An oil-filled transformer of 2.2 t rolls sideways into its bay on four rollers and two channel rails. One fixed stop ends its travel. A chock of the same profile, bolted into the other rail behind the roller at the door end, then stops it rolling back out, and the two together keep it in place on the lorry. Sizes run from the point on the rail's floor under the seated roller's axle.

- The roller is 125 mm in diameter and 40 mm wide, and runs in the middle of a rail 48 mm wide inside.
- Its fork reaches 40 mm to each side of the axle, and its cheeks stand 44 mm apart.
- A skid above it, 100 mm wide along the rail, has its underside at 140 mm.
- The roller must enter by rolling alone, and must not climb or bounce out.
- Sideways, allow half the transformer's weight on this one stop: 2200 x 9.81 x 0.5 = 10.8 kN.
- The bay is ventilated with outside air.
- Make 120 a year.

A plain block would stop the roller but let it bounce over the top. This stop is a profile with a 62.5 mm radius that fits the roller from a low toe to a horn above it. All of that curve faces the oncoming roller, so it simply rolls in.

The horn's tip is 45 mm from the axle. There it hooks 17.5 mm over the roller and still clears the fork by 5 mm. At 120 mm high it stays 20 mm below the skid.

It is laser-cut from 20 mm S235 plate and welded into the rail against one flange, where it meets 16 mm of the roller's width. The foot is 114 mm long. The push acts at axle height, so the foot sees 10.8 kN x 62.5 mm = 675 N m, and 675,000 / (20 x 114² / 6) is about 16 MPa.

The two outer corners are rounded to 10 mm.

The part in CadQuery (millimetres):

```python
"""Rail stop."""

import cadquery as cq

RAIL_W = 60
RAIL_H = 30
RAIL_T = 6
ROLLER_D = 125
CHOCK_T = 20
CHOCK_TOE = 26
CHOCK_HEEL = 140
CHOCK_HORN = (45, 85, 120)


def wedge():
    """It lies against one flange of a rail, and its horn holds the roller down; x is 0 under the roller."""
    (tip, back, height), flange, axle = CHOCK_HORN, RAIL_T - RAIL_W / 2, ROLLER_D / 2
    middle = flange + CHOCK_T / 2
    blank = (
        cq.Workplane("XZ", origin=(0, flange, 0))
        .polyline([(CHOCK_TOE, 0), (CHOCK_HEEL, 0), (CHOCK_HEEL, RAIL_H), (back, height), (tip, height), (tip, axle), (CHOCK_TOE, axle)])
        .close()
        .extrude(-CHOCK_T)
        .edges(
            cq.selectors.NearestToPointSelector((CHOCK_HEEL, middle, RAIL_H))
            + cq.selectors.NearestToPointSelector((back, middle, height))
        )
        .fillet(10)
    )
    roller = cq.Workplane("XZ", origin=(0, flange, axle)).circle(ROLLER_D / 2).extrude(-CHOCK_T)
    return blank.cut(roller)


result = wedge()
```
